This piece closes the front of an actuator, guides its rod and carries the whole unit on a bracket. We need 2,000 a year, for dry, dusty halls.

Measure from the tube's front face, forward positive. The tube is 27.5 mm outside, with a 25.2 mm pilot bore 3 mm deep and M25 x 1 from there to 11 mm deep. The rod is 13.97 mm in diameter and runs in a bought press-in bush, 14 x 16 x 20. An end damper snaps in at the rear: body 19.8 mm, foot 21 mm across and 1.4 thick, 5 mm high, with its working face at -12.

The bracket is 4 mm plate with a 20 mm hole, held by an M20 x 1.5 nut 8 mm thick. Spanner flats on the rod start at +28 when it is in. A nut with a 28.38 mm bore must pass over the piece. Thrust is up to 400 N.

One turned piece has to line up the tube, bush and bracket, so the pilot and bush seat are cut in one chucking. I use free-cutting steel, nickel plated, because the mounting thread is bare and gets tightened often.

The body is 28.3 across, just inside the passing nut, with six flats 27 across for a spanner. The nose is 14 long: a 2.5 mm pilot for the bracket's hole, a 1.5 mm relief and 10 mm of M20 x 1.5. With a 4 mm plate the whole nut sits on thread. The front ends at +26.5, clear of the rod's flats.

The 16 mm bush seat stops at +14.5, behind the nose thread. From there the bore is 14.6, so the wall at the relief stays 1.65 mm thick. There it is thinnest on the slant from the seat's corner to the relief's, at 1.07 mm; 400 N over the 57 mm² there adds 7 MPa to the nut's tightening.

At the rear a recess 20 wide and 3 deep, with a 21.2 groove at its floor, holds the damper. A short cone leads the bush in.

A plain 14.6 bore would let the halls' dust in: it leaves 0.3 mm all round the rod, open to the bush. So that bore has a groove 16 across and 3 wide, from +20.5 to +23.5, for a felt wiper ring; this leaves 1 mm of wall under the thread, toward the nut's front end, where it pulls least. The ring, 13.5 x 16 x 3, is pushed in from the front before the rod goes through, and the rod squeezes it by 0.2 mm all round.

The part in FreeCAD (millimetres):

```python
"""Rod cover."""

import math
import FreeCAD as App
import Part
from FreeCAD import Vector

EDGE = 0.3  # broken edge
SLIP = 0.04  # comes off a pilot's diameter
FINE = 1  # pitch of the threads that join the pieces; five turns or more engage, and shear at under 20 MPa when tight
MOUNT_PITCH = 1.5  # of the nose thread
RELIEF_W, RELIEF_DROP = 2, 1.6  # relief behind a fine thread, and how far under its diameter
SHORT_RELIEF_W = 1.5
FLANGE_D = 38
ROOT_W = 0.25
METRIC_FLANK = 30
SPIGOT_THREAD, SPIGOT_L, PILOT_D, PILOT_L = 25, 10, 25.2, 2
RECESS_D, FRONT_RECESS_DEPTH, GROOVE_D, GROOVE_W = 20, 3, 21.2, 1.5
COVER_D, COVER_L, COVER_AF = 28.3, 12.5, 27  # a nut with a bore of 28.38 passes over it
NOSE_THREAD, NOSE_L, NOSE_PILOT_L, NOSE_RELIEF_D, NOSE_BORE = 20, 14, 2.5, 17.9, 14.6
NOSE_CREST, NOSE_ROOT = 19.9, 18.05  # ISO 965 6g: pitch diameter 18.92, and 18.94 when plated
WIPER_D, WIPER_W, WIPER_LIP = 16, 3, 3  # groove for a felt wiper ring, and the lip in front of it
BUSH_D = 16
BUSH_LIP = 12  # the bush's seat ends behind the nose thread
BUSH_LEAD_L, BUSH_LEAD_ANGLE = 1, 20  # lead-in of its seat
BUSH_SEAT_Z = COVER_L + NOSE_L - BUSH_LIP
BUSH_MOUTH_D = BUSH_D + 2 * BUSH_LEAD_L * math.tan(math.radians(BUSH_LEAD_ANGLE))


def boss(d, z0, z1):
    """A round on the axis, from z0 to z1."""
    return Part.makeCylinder(d / 2, abs(z1 - z0), Vector(0, 0, min(z0, z1)))


def bore(shape, d, z0, z1):
    """A hole on the axis, from z0 to z1."""
    return shape.cut(boss(d, z0, z1))


def taper(shape, d0, z0, d1, z1):
    """A conical hole on the axis, d0 across at z0 and d1 at z1."""
    return shape.cut(Part.makeCone(d0 / 2, d1 / 2, z1 - z0, Vector(0, 0, z0)))


def rims(shape, *places):
    """The circular edges at each (diameter, z)."""
    circles = [e for e in shape.Edges if isinstance(e.Curve, Part.Circle)]
    return [e for e in circles
            if any(abs(2 * e.Curve.Radius - d) < 1e-3 and abs(e.Curve.Center.z - z) < 1e-3 for d, z in places)]


def flats(shape, count, across, z0, z1, width=FLANGE_D):
    """Spanner flats from z0 to z1; the first faces +x."""
    box = Part.makeBox(width, width, z1 - z0, Vector(across / 2, -width / 2, z0))
    return shape.cut([box.rotated(Vector(0, 0, 0), Vector(0, 0, 1), i * 360 / count) for i in range(count)])


def spigot(z, way, depth):
    """Pilot, relief and M25 x 1 thread that enter the tube from a shoulder at z, with the end damper's seat at that depth."""
    end, thread = z + way * SPIGOT_L, z + way * (PILOT_L + RELIEF_W)
    outside = boss(PILOT_D - SLIP, z, z + way * PILOT_L).multiFuse([
        boss(SPIGOT_THREAD - RELIEF_DROP, z + way * PILOT_L, thread),
        boss(SPIGOT_THREAD, thread, end),
    ])
    recess = boss(RECESS_D, end, end - way * depth)
    groove = boss(GROOVE_D, end - way * depth, end - way * (depth - GROOVE_W))
    return outside.cut(recess.fuse(groove).removeSplitter())


def thread_chamfer(pitch):
    """A male thread starts under its root."""
    return 0.7 * pitch


def groove_turn(floor_d, floor_w, mouth_d, lead, flank):
    """One right-handed turn of a thread's groove about z, from z = 0."""
    mouth_w = floor_w + abs(mouth_d - floor_d) * math.tan(math.radians(flank))
    path = Part.makeHelix(lead, lead, (floor_d + mouth_d) / 4)
    profile = Part.makePolygon([
        Vector(floor_d / 2, 0, -floor_w / 2),
        Vector(mouth_d / 2, 0, -mouth_w / 2),
        Vector(mouth_d / 2, 0, mouth_w / 2),
        Vector(floor_d / 2, 0, floor_w / 2),
        Vector(floor_d / 2, 0, -floor_w / 2),
    ])
    return Part.Wire(path).makePipeShell([profile], True, True)


end, pilot_end, floor = COVER_L + NOSE_L, COVER_L + NOSE_PILOT_L, FRONT_RECESS_DEPTH - SPIGOT_L

nose = boss(NOSE_CREST, pilot_end + SHORT_RELIEF_W, end)  # M20 x 1.5
nose = nose.makeChamfer(thread_chamfer(MOUNT_PITCH), rims(nose, (NOSE_CREST, end)))
groove = groove_turn(NOSE_ROOT, ROOT_W, NOSE_THREAD, MOUNT_PITCH, METRIC_FLANK)
nose = nose.cut([groove.translated(Vector(0, 0, end - turn * MOUNT_PITCH))
                 for turn in range(math.ceil(NOSE_L / MOUNT_PITCH))])

cover = nose.multiFuse([
    boss(NOSE_RELIEF_D, pilot_end, pilot_end + SHORT_RELIEF_W),
    boss(NOSE_THREAD - SLIP, COVER_L, pilot_end),  # for a bracket's hole of 20
    boss(COVER_D, 0, COVER_L),
    spigot(0, -1, FRONT_RECESS_DEPTH),
])
cover = bore(cover, BUSH_D, -SPIGOT_L, BUSH_SEAT_Z)  # H7
cover = bore(cover, NOSE_BORE, BUSH_SEAT_Z, end)
cover = bore(cover, WIPER_D, end - WIPER_LIP - WIPER_W, end - WIPER_LIP)  # the felt in it keeps dust from the bush
cover = cover.makeChamfer(thread_chamfer(FINE), rims(cover, (SPIGOT_THREAD, -SPIGOT_L)))
cover = taper(cover, BUSH_MOUTH_D, floor, BUSH_D, floor + BUSH_LEAD_L)
cover = cover.makeChamfer(EDGE, rims(cover, (COVER_D, 0), (COVER_D, COVER_L), (NOSE_BORE, end), (RECESS_D, -SPIGOT_L)))
cover = flats(cover, 6, COVER_AF, 0, COVER_L)

result = cover
Part.show(result)
```
